On the rear end of a hollow motor shaft sit a brake hub and, further back, a magnetic encoder ring. Something between them has to keep the hub against its shoulder and put the ring at the right distance from its read head, where the gap is only 0.5 mm.

Datum: the hub's shoulder on the shaft, distances counted backward. The hub takes up the first 10 mm. The encoder ring's front face belongs at 22.5 mm. The shaft is 29.76 mm across there, with a flat on one side. The fixed brake body surrounds the space with a bore of 36.8 mm. A set screw in the encoder ring holds the stack, so there is hardly any axial force. The shaft turns at up to 2600 rpm. Two go into each robot, 400 a year, and they should come off without heat or a puller.

The length is what counts here: 22.5 - 10 = 12.5 mm, with both ends square, because any error goes straight into the 0.5 mm gap. A plain turned sleeve gives that in one clamping.

The force is negligible, so 6061 will do and adds little to the rotor's inertia. The bore is 30 mm, which leaves 0.24 mm on the shaft. The sleeve slides on and off by hand and needs no flat of its own.

With a 2 mm wall the outside is 34 mm. That is enough face to seat hub and ring squarely, and it stays 1.4 mm clear of the fixed brake body all round. The edges are chamfered by 0.3 mm so that no burr sits between the faces.

The part in CadQuery (millimetres):

```python
"""Large ring spacer. It keeps the brake's hub on the shaft's shoulder, and its length gives the motor's encoder ring its gap.
Heights are the drive's: the hub's shoulder lies at z = -58.5, and backward is -z, so the spacer reaches from -68.5 to -81."""

import cadquery as cq

READER = (6, 9, 2.5)  # encoder read head
RING_T, RING_GAP = 4, 0.5  # encoder ring of the motor
BRAKE_HUB_GAP, BRAKE_HUB_L, SPACER_WALL = 0.5, 10, 2  # the brake's hub, and the spacer between it and the encoder ring


class Drive:
    """Sizes of one joint drive. z = 0 lies between motor housing and reducer, and the output looks up."""

    def __init__(self, stack, stack_top, overhang, bearing, pillar):
        self.bearing = bearing
        self.stack_z = stack_top - stack
        self.wall_z = self.stack_z - overhang - 2
        self.back_z = self.wall_z - bearing[2] - 1.5
        self.board_z = self.back_z - pillar
        self.shaft_end = self.board_z + READER[2] + RING_GAP
        self.brake_hub_z = self.back_z - BRAKE_HUB_GAP


LARGE = Drive(stack=30, stack_top=-11.5, overhang=6, bearing=(30, 42, 7), pillar=30)

s = LARGE

bore, outside = s.bearing[0], s.bearing[0] + 2 * SPACER_WALL
z0, z1 = s.shaft_end + RING_T, s.brake_hub_z - BRAKE_HUB_L

spacer = (
    cq.Workplane("XY", origin=(0, 0, z0))
    .circle(outside / 2)
    .circle(bore / 2)
    .extrude(z1 - z0)
    .edges("%CIRCLE")
    .chamfer(0.3)
)

result = spacer
```
